A quadcopter's onboard computer sits in a side pod behind this cover, which crews remove by hand in the field. The pod's flank leans in 13° toward the bottom; measure along it from the pod's upper edge, at a point 44 mm behind the face of the pod's front wall. The opening starts 1 mm down, runs to the belly 58 mm down, and reaches 42 mm forward and 47 mm back, or 40 mm back at the bottom. A sill 2.4 mm thick stands 1.8 mm behind the outer face, with two notches 10.6 mm wide, 10 mm forward and 12 mm back, whose floors lie 52.5 mm down. Magnets 5 mm across face outward 3 mm behind the surface: one 10 mm forward and 7.3 down, on a boss 8 mm wide, the other 40 mm back and 21 down. At the front, the computer's sockets come within 2.2 mm of the surface. The yearly need is 60, and no fastener may show.

Hooks take the weight and magnets keep the cover shut, so it needs no tool and shows no screw. It is sintered in PA12 on edge, against warping. The skin is 1.8 mm thick, which leaves 0.4 mm over the computer's sockets.

Two hooks 10 mm wide drop through the sill's notches and lap 1.6 mm behind it. To come off, the cover must first rise by that much, so I end it 2.3 mm below the opening's upper edge.

Magnets hold poorly against sliding. Two keys therefore straddle the front magnet's 8 mm boss with 0.3 mm play on each side and stop the cover moving fore and aft. Its own two magnets sit in low bosses that bring them face to face with the pod's.

The rear edge is bevelled to match the pod's corner and stops at 0.8 mm thick, since a feather edge would not print. A raised rail and shallow panels dress the outside.

The part in FreeCAD (millimetres):

```python
"""Right cover, in the aircraft's axes: x to the rear, y to the right, z up. The point on the pod's upper edge from which places are measured is FLANK's origin, (0, 58, 135)."""

import FreeCAD as App
import Part
from FreeCAD import Vector
from math import cos, radians, sin

WALL = 1.8  # printed shells
GAP = 0.3
FAR = 300  # reach of cutting bodies
POD_FRONT, POD_REAR, BELLY_Z = -44, 48, 78
POD_Y, POD_Z, POD_LEAN = 58, 135, 13  # the widest edge, and the lean of the flank below it
POD_CORNER = [Vector(47, POD_Y, POD_Z), Vector(40, 45, BELLY_Z), Vector(POD_REAR, 36, BELLY_Z)]
POD_LIP, COVER_EDGE = 1, 0.8  # the roof's edge over the slit, and the cover's bevelled rear edge, keep this thickness
COVER_SLIT, RAIL_H, RAIL_UP, PANEL_UP = 2.3, 8, 1.5, 0.8
COVER_TOP = -POD_LIP - COVER_SLIT
COVER_PANELS = [[(-6, -47), (-6, -21), (8, -21), (8, -47)], [(10.5, -47), (10.5, -17), (13.5, -17), (13.5, -47)], [(16, -47), (16, -26), (21, -26), (26, -21), (38, -21), (35, -47)]]  # x, and down the flank
MAGNET_D, MAGNET_T, MAGNET_BOSS, MAGNET_IN, MAGNET_SPOTS = 5, 2, 8, WALL + 1.2, [(-10, COVER_TOP - 4), (40, -21)]  # x, and down the flank
SILL_TOP = -52.5
SILL_T = 2.4
COVER_HOOK = 1.6
COVER_HOOKS = (-10, 12)
HOOK_W = 10
HOOK_T = 2

# the flank's own axes: x forward, y up the flank, z outward
LEAN = radians(POD_LEAN)
OUTWARD = Vector(0, cos(LEAN), -sin(LEAN))
FLANK = App.Placement(
    Vector(0, POD_Y, POD_Z),
    App.Rotation(Vector(-1, 0, 0), Vector(0, sin(LEAN), cos(LEAN)), OUTWARD, "ZXY"),
)


def block(x, y, z):
    """A box between two values on each axis."""
    return Part.makeBox(x[1] - x[0], y[1] - y[0], z[1] - z[0], Vector(x[0], y[0], z[0]))


def plate(points, height):
    """A raised outline on the flank."""
    corners = [Vector(x, y, 0) for x, y in points]
    return Part.Face(Part.makePolygon(corners + corners[:1])).extrude(Vector(0, 0, height))


def trim(shape, point, normal):
    """What is left of a shape behind a plane."""
    place = App.Placement(point, App.Rotation(Vector(0, 0, 1), normal))
    tool = block((-FAR, FAR), (-FAR, FAR), (0, FAR))
    return shape.cut(tool.transformed(place.toMatrix()))


def bores(diameter, depth):
    """Cylinders at the magnets' places, from the seats' open ends outward."""
    return [Part.makeCylinder(diameter / 2, depth, Vector(-x, down, -MAGNET_IN)) for x, down in MAGNET_SPOTS]


def make_right_cover():
    front, rail_foot = -POD_FRONT - WALL - GAP, COVER_TOP - RAIL_H
    shell = block((-POD_REAR, front), (-FAR, COVER_TOP), (-WALL, 0))
    parts = [plate([(front - 1, COVER_TOP), (-44, COVER_TOP), (-44, rail_foot), (front - 9, rail_foot)], RAIL_UP)]
    for panel in COVER_PANELS:
        parts.append(plate([(-x, y) for x, y in panel], PANEL_UP))

    # two keys astride the front magnet's boss, hooks that drop behind the belly's sill, and bosses for the magnets
    magnet_x, magnet_y = -MAGNET_SPOTS[0][0], MAGNET_SPOTS[0][1]
    for side in (-1, 1):
        x = magnet_x + side * (MAGNET_BOSS + 2 * GAP + HOOK_T) / 2
        parts.append(block((x - HOOK_T / 2, x + HOOK_T / 2), (magnet_y - MAGNET_D / 2, magnet_y + MAGNET_D / 2), (-MAGNET_IN - SILL_T, -WALL)))
    behind = -WALL - SILL_T - GAP
    for x in COVER_HOOKS:
        width = (-x - HOOK_W / 2, -x + HOOK_W / 2)
        parts.append(block(width, (SILL_TOP, SILL_TOP + SILL_T), (behind, -WALL)))
        parts.append(block(width, (SILL_TOP - COVER_HOOK, SILL_TOP + SILL_T), (behind - HOOK_T, behind)))
    parts += bores(MAGNET_BOSS - GAP, MAGNET_IN - WALL)
    cover = shell.multiFuse(parts)
    for bore in bores(MAGNET_D + GAP, MAGNET_T):
        cover = cover.cut(bore)
    cover = cover.transformed(FLANK.toMatrix())

    # the belly, the pod's bevelled rear corner, and the square edge where the bevel would get too thin
    cover = trim(cover, Vector(0, POD_Y, BELLY_Z), Vector(0, 0, -1))
    a, b, c = POD_CORNER
    bevel = (c - a).cross(b - a)
    cover = trim(cover, a, bevel)
    square = bevel - OUTWARD * bevel.dot(OUTWARD)
    depth = WALL - COVER_EDGE
    rear = a - OUTWARD * depth + square * (depth * bevel.dot(OUTWARD) / square.dot(square))
    cover = trim(cover, rear, square)
    return cover.removeSplitter()


result = make_right_cover()
Part.show(result)
```
